The hopper of a bench feeder is set in height by slotted slides, each clamped against a column by three nuts. This part lies between the nuts and the slide.
- Datum: the lower stud, at x = 0. The other two stand 64 higher, at x = ±30. All are M6, and each may be 0.5 mm out of place.
- The slide has an upright slot 7 wide at each stud, and is flat between x = ±49.
- Each nut presses with up to 5 kN on a 12 mm washer. The slot's edges should see less than 100 MPa, so that the slide still moves freely after many settings.
- Bolt ends above come down to 103 over the lower stud.
- A light cable should find a place to be tied below the studs.
- Wiped down wet, 10 to 40 °C; 120 a year.

A 12 mm washer over a 7 mm slot rests on only 34 mm² of the slide: 5,000 / 34 = 147 MPa, enough to mark the edges. With 1.9 sheet in between, the load spreads to a circle of about 16. That leaves 89 mm² beside the slot, or 56 MPa.

One plate serves all three studs, so it can't turn with a nut, and there is one piece to hold instead of three. It is 90 × 98: it reaches 11.5 beyond the outer slots, stays on the slide's flat, and ends well below the bolts. Its holes are 7 wide, which allows for studs 0.5 out of place.

At the lower edge a tab 40 wide is folded inward, 20 long, with a notch at each side that keeps a cable tie from slipping off.

The plate is laser-cut from 304 and folded once. Tumbling takes off burrs that would scratch the slide, and passivating suits wet wiping.

The model, in build123d:

```python
"""Keeper plate. The origin is on the face against the slide, midway along the plate's lower edge and 18 below the lower stud; z is up, and y points away from the slide.
SLIDE_STUDS and KEEPER_Z give heights above the bench."""

from build123d import *

SHEET = 1.9
SLIDE_STUDS = [(-30, 431), (30, 431), (0, 367)]
SLOT_W = 7
KEEPER_W, KEEPER_H, KEEPER_Z, TAB_W, TAB_DROP, TAB_L, TIE_Y, TIE_NOTCH = 90, 98, 349, 40, 9, 20, 12, 5
ON = (Align.CENTER, Align.CENTER, Align.MIN)
UNDER = (Align.CENTER, Align.CENTER, Align.MAX)
CUT = Mode.SUBTRACT
FLIP = Rot(180, 0, 0)


def fold(width, t):
    """A square bend of inside radius t: it leaves a top face at the origin toward +x and turns down."""
    with BuildPart() as part:
        with BuildSketch(Plane.XZ):
            with Locations((0, -2 * t)):
                Circle(2 * t)
                Circle(t, mode=CUT)
                Rectangle(2 * t, 2 * t, align=Align.MIN, mode=Mode.INTERSECT)
        extrude(amount=width / 2, both=True)
    return part.part


def keeper_face():
    with BuildSketch() as face:
        RectangleRounded(KEEPER_W, KEEPER_H, 1.5, align=ON[1:])
        Rectangle(TAB_W, TAB_DROP - 2 * SHEET, align=UNDER[1:])
        with Locations(*[(x, z - KEEPER_Z) for x, z in SLIDE_STUDS]):
            Circle(SLOT_W / 2, mode=CUT)
    return face.sketch


def keeper_tab():
    with BuildSketch() as face:
        with Locations((0, 2 * SHEET)):
            Rectangle(TAB_W, TAB_L - 2 * SHEET, align=ON[1:])
        with Locations((-TAB_W / 2, TIE_Y), (TAB_W / 2, TIE_Y)):
            SlotOverall(2 * TIE_NOTCH, TIE_NOTCH, mode=CUT)  # notches for a cable tie
    return face.sketch


with BuildPart() as part:
    extrude(Plane.XZ * keeper_face(), -SHEET)
    with Locations(Pos(0, 2 * SHEET, -TAB_DROP) * Rot(0, 0, -90) * FLIP):
        add(fold(TAB_W, SHEET))
    extrude(Plane.XY.offset(-TAB_DROP) * keeper_tab(), SHEET)

result = part.part
```
